Between the two impellers of an immersed coolant pump we need a casing that takes the first one's flow, 300 l/min, and leads it without swirl into the second.

Heights are from the lower joint. There the inlet cover enters with a 115.96 mm spigot, 6.5 mm high. The pump body's joint face is 78 mm up and has a 116 mm bore. Both impellers turn clockwise, seen from above. The lower impeller is 110 mm across and throws liquid upward outside its 98 mm shroud; its hub ends at 21.4 mm. A 27.3 mm spacer turns on the shaft above it. The upper impeller's vane edges slope from 55 mm radius at 84.9 mm to 28.5 mm radius at 74.9 mm, and need a wall 0.4 mm below them. Six M6 tie screws pass through on a 128 mm circle.

It must fit a 140 mm opening and hold 5 bar, 7.5 in test, in coolant with chips. We build 3,000 a year.

The flow has to turn inward above the first impeller, so the casing holds a disc of 47 mm radius in a room of 56 mm radius. Liquid rises through the 9 mm ring between them and runs inward over the disc to a 57 mm eye. Nine guide vanes, 4.5 mm thick, take out the swirl, which would cost the second impeller head. They curve over the disc until their inner ends, at 34 mm radius, point at the axis. Ends at 37 mm that still leaned 30° off the radius, the way the impellers turn, would leave about 1.2 m/s of swirl at 300 l/min. The vanes are also all that holds the disc.

Disc and vanes lie inside a closed room, so this is a sand casting in grey iron with a core. The disc starts 1.6 mm above the turning hub, and its 28 mm bore leaves 0.35 mm round the spacer.

Outside, the casing narrows to a 69 mm waist, so the eye has a 6 mm wall instead of a thick lump of iron. Six ribs carry the tie screws past the waist. The hollows between them reach up behind the upper rim, where no pattern can be drawn from the sand, so they need cores of their own. Where a screw hole crosses the lower rim, 69.5 − 58 − 6.6 = 4.9 mm of iron remains, and the test gives 0.75 × 58 / 4.9 = 9 MPa.

The part in CadQuery (millimetres):

```python
"""Stage casing."""

import math
import cadquery as cq

PLAY = 0.04  # off the diameter of a spigot or sliding seat
MOUTH = 0.6  # the chamfer of a recess, which clears the radius at the root of its spigot
RIM_R, BOWL_R, ROOM_R = 69.5, 64, 56
SEAT_R, SEAT_H, SPIGOT_H = 58, 21, 6.5
GROOVE_R, GROOVE_Z, GROOVE_W = 56.45, 1.7, 2.7  # for an O-ring 112 x 2
TIE_R, TIES, TIE_START = 64, 6, 30
EYE_R, TIP_R, DISH = 28.5, 55, 10  # the dished face that the vanes run over
STAGE_H, STAGE_RIM, STAGE_LIP, WAIST_R, BOWL_H, RIB_W = 78, 21, 8, 34.5, 46, 14
DISC_R, DISC_Z, DISC_T, CHANNEL_TOP, DISC_BORE, GUIDE_VANES = 47, 23, 4.5, 40, 28, 9
WALL = 6


def polar(r, angle):
    return r * math.cos(math.radians(angle)), r * math.sin(math.radians(angle))


def ring_of(r, count, start=0):
    return [polar(r, start + 360 * i / count) for i in range(count)]


def outline(points):
    """A face in the XZ plane through corners (u, v), or (u, v, radius) where the corner is rounded."""
    face = cq.Face.makeFromWires(cq.Wire.makePolygon([cq.Vector(p[0], 0, p[1]) for p in points], close=True))
    for u, v, *radius in points:
        if radius:
            corner = min(face.Vertices(), key=lambda vertex: (vertex.Center() - cq.Vector(u, 0, v)).Length)
            face = face.fillet2D(radius[0], [corner])
    return face


def revolved(points):
    """A ring or disc about z, from its section (r, z)."""
    return cq.Workplane("XZ").add(outline(points)).revolve()


def spigot(z):
    """The lower half of a casing joint at height z, from the rim inward, and the dished face under the impeller."""
    r, top = SEAT_R - PLAY / 2, z + SPIGOT_H
    return [(RIM_R, z), (r, z), (r, top - 1), (r - 0.4, top), (TIP_R, top), (EYE_R, top - DISH)]


def ring_groove(z):
    return cq.Workplane("XY", origin=(0, 0, z + GROOVE_Z)).circle(SEAT_R).circle(GROOVE_R).extrude(GROOVE_W)


SEAT = [(SEAT_R + MOUTH, 0), (SEAT_R, 1.5), (SEAT_R, SEAT_H), (ROOM_R, SEAT_H + 2)]  # the upper half
TIE_HOLES = ring_of(TIE_R, TIES, TIE_START)
STAGE_SKIN = [(RIM_R, STAGE_RIM), (BOWL_R, STAGE_RIM + 1, 2), (BOWL_R, BOWL_H, 14), (WAIST_R, BOWL_H, 3),
              (WAIST_R, 68, 4), (53, 76, 4), (55, 58, 2.5),  # hollow under the dish
              (BOWL_R - 1, 58, 5), (RIM_R, STAGE_H - STAGE_LIP)]


def stage_outside():
    body = revolved([(0, 0), (RIM_R, 0), *STAGE_SKIN, *spigot(STAGE_H), (0, STAGE_H + SPIGOT_H - DISH)])
    posts = (
        cq.Workplane("XY", origin=(0, 0, 2))
        .polarArray(RIM_R - 6.8, TIE_START, 360, TIES)
        .rect(13, RIB_W)
        .extrude(STAGE_H - 4)
        .edges("|Z")
        .fillet(5.5)
    )
    ribs = (
        cq.Workplane("XY", origin=(0, 0, 2))
        .polarArray((WAIST_R + TIE_R) / 2 - 1, TIE_START, 360, TIES)
        .rect(TIE_R - WAIST_R, WALL)
        .extrude(STAGE_H - 4)
    )
    return body.union(posts.union(ribs))


def guide_vane(width):
    """One guide vane, an arc-shaped slot with round ends, whose inner end points at the axis."""
    spine = cq.Edge.makeThreePointArc(
        cq.Vector(*polar(34, 0)), cq.Vector(*polar(DISC_R, 5.9)), cq.Vector(*polar(ROOM_R + 2, 25))
    )
    half = width / 2

    def beside(t, distance):
        return spine.positionAt(t) + spine.tangentAt(t).cross(cq.Vector(0, 0, 1)) * distance

    start = beside(0, half)
    return (
        cq.Workplane("XY", origin=(0, 0, DISC_Z + 1))
        .moveTo(start.x, start.y)
        .threePointArc(beside(0.5, half), beside(1, half))
        .threePointArc(spine.positionAt(1) + spine.tangentAt(1) * half, beside(1, -half))
        .threePointArc(beside(0.5, -half), beside(0, -half))
        .threePointArc(spine.positionAt(0) - spine.tangentAt(0) * half, start)
        .close()
        .extrude(CHANNEL_TOP - DISC_Z)
    )


def stage_room():
    """The impeller's room, the channels between the guide vanes, which widen inward over the disc, and the eye of the next stage."""
    top = DISC_Z + DISC_T
    room = revolved([(0, 0), (ROOM_R, 0), (ROOM_R, CHANNEL_TOP, 7), (EYE_R, CHANNEL_TOP, 6), (EYE_R, STAGE_H), (0, STAGE_H)])
    room = room.cut(revolved([(0, DISC_Z), (DISC_R, DISC_Z, 2), (DISC_R, top, 2), (19, top, 5), (18, top + 7), (0, top + 7)]))
    vane = guide_vane(4.5)
    for i in range(GUIDE_VANES):
        room = room.cut(vane.rotate((0, 0, 0), (0, 0, 1), 360 * i / GUIDE_VANES))
    return room


holes = (
    cq.Workplane("XY")
    .circle(DISC_BORE / 2)
    .pushPoints(TIE_HOLES)
    .circle(3.3)
    .extrude(STAGE_H + SPIGOT_H)
)

result = (
    stage_outside()
    .cut(stage_room())
    .cut(ring_groove(STAGE_H))
    .cut(revolved([(ROOM_R - 1, 0), *SEAT]))
    .cut(holes)
)
```
